Design the housing in which a gripper's two racks slide past their pinion.

Datum: the end of a 34 mm tube, z = 0, with the tool's axis as centre; x is up. The racks are 8 mm square and 64 mm long, centred at x ±10.4, and lie from z 10 to 18. With a cup held, the upper one reaches from y -26 to 38 and the lower one from -38 to 26; from there they move along y, 10 mm outward and 13 inward. The pinion is 16 mm over its teeth; its 10 mm hub starts at z 4.4 and has a set screw facing +x at z 7.

The gearmotor has a 10 mm boss, 2 mm high, and M2 threads at y ±8.5. The tube has M3 threads at y ±14.2, and two 2 mm pins at x -10, y ±10 that stand 4 mm out. A cover plate on the open side takes M3 screws at y ±28.

Each jaw presses with 13 N, 57 mm beyond the racks. Dry running; 150 a year.

The racks need straight, parallel guides, and the pinion must sit between them. Cutting both grooves and the pocket from one side, in one clamping, keeps them true to each other. That points to milling from 6061; anodising then hardens the grooves for dry sliding.

The block is 36 × 76 × 18 mm. Its grooves are 8.08 mm wide and 8.06 deep, so the racks have under 0.1 mm of play. With the jaws open, 54 mm of each rack is still in its groove; with a cup held, all 64 mm are. The jaw's pressure then tilts the rack's outer end onto the groove's floor and its inner end up against the cover plate, with 13 N × 61 mm / 64 mm = 12 N on each, so the racks need the cover to guide them.

Between the grooves a pocket of 14 × 38 mm holds the hub and the heads of the motor's and tube's screws. Its 4 mm floor has a 10.03 mm hole for the motor's boss, measured after anodising; a 10 mm hole would leave the boss no clearance. Two 2.02 mm holes fit the tube's pins and keep the jaws level.

A 3 mm hole in the side lets a key reach the pinion's set screw after assembly.

CAD program (OpenSCAD, mm):

```openscad
// Gripper head.
// Two ways for the racks, with a pocket for the pinion between them.
// The tube's end, z = 0 in the brief, lies at z = 136 here.

$fn = 96;
eps = 0.01;

GRIP_TUBE_Z = [46, 136];
GRIP_SCREW_R = 14.2;
HEAD = [36, 76, 18];
RACK = 8;
MODULE = 0.8;
TEETH = 18;
PITCH_R = MODULE * TEETH / 2;
RACK_Z = GRIP_TUBE_Z[1] + HEAD[2] - RACK;
RACK_X = PITCH_R - MODULE + RACK / 2;
CLEAR_M2 = 2.4;
CLEAR_M3 = 3.4;
PITCH_M3 = 0.5;

function on_circle(r, count, start = 0) =
    [for (k = [0 : count - 1]) r * [cos(start + k * 360 / count), sin(start + k * 360 / count)]];

HEAD_PINS = [for (k = [1, 2]) on_circle(GRIP_SCREW_R, 4, 45)[k]];

// A centred block with round upright corners.
module rounded_block(size, r) {
    linear_extrude(size[2])
        offset(r = r) offset(delta = -r)
            square([size[0], size[1]], center = true);
}

// Holes down from z = 0.
module holes(spots, d, depth) {
    for (s = spots)
        translate([s[0], s[1], -depth])
            cylinder(d = d, h = depth + eps);
}

// Blind threads, with the tap drill's run-out under them.
module tapped(spots, d, pitch, depth) {
    holes(spots, d, depth);
    holes(spots, d - pitch, depth + 2 * pitch + 0.5);
}

module gripper_head() {
    high = HEAD[0];
    wide = HEAD[1];
    long = HEAD[2];
    z0 = GRIP_TUBE_Z[1];

    difference() {
        translate([0, 0, z0])
            rounded_block([high, wide, long], 3);

        for (side = [-1, 1])
            translate([side * RACK_X - RACK / 2 - 0.04, -wide, RACK_Z - 0.06])
                cube([RACK + 0.08, 2 * wide, RACK + 0.06 + eps]);

        translate([0, 0, z0 + 4])
            rounded_block([14, 38, long - 4 + eps], 3.5);

        translate([0, 0, z0 + 4]) {
            holes([[0, 0]], 10.03, 4 + eps); // clears the motor's 10 mm boss; measured after anodising
            holes(on_circle(8.5, 2, 90), CLEAR_M2, 4 + eps);
            holes(on_circle(GRIP_SCREW_R, 2, 90), CLEAR_M3, 4 + eps);
        }

        translate([0, 0, RACK_Z])
            holes(HEAD_PINS, 2.02, RACK_Z - z0 + eps);

        translate([0, 0, z0 + long])
            tapped(on_circle(28, 2, 90), 3, PITCH_M3, 7);

        // way for the key to the pinion's set screw
        translate([high / 2, 0, z0 + 7])
            rotate([0, 90, 0])
                holes([[0, 0]], 3, high / 2);
    }
}

gripper_head();
```
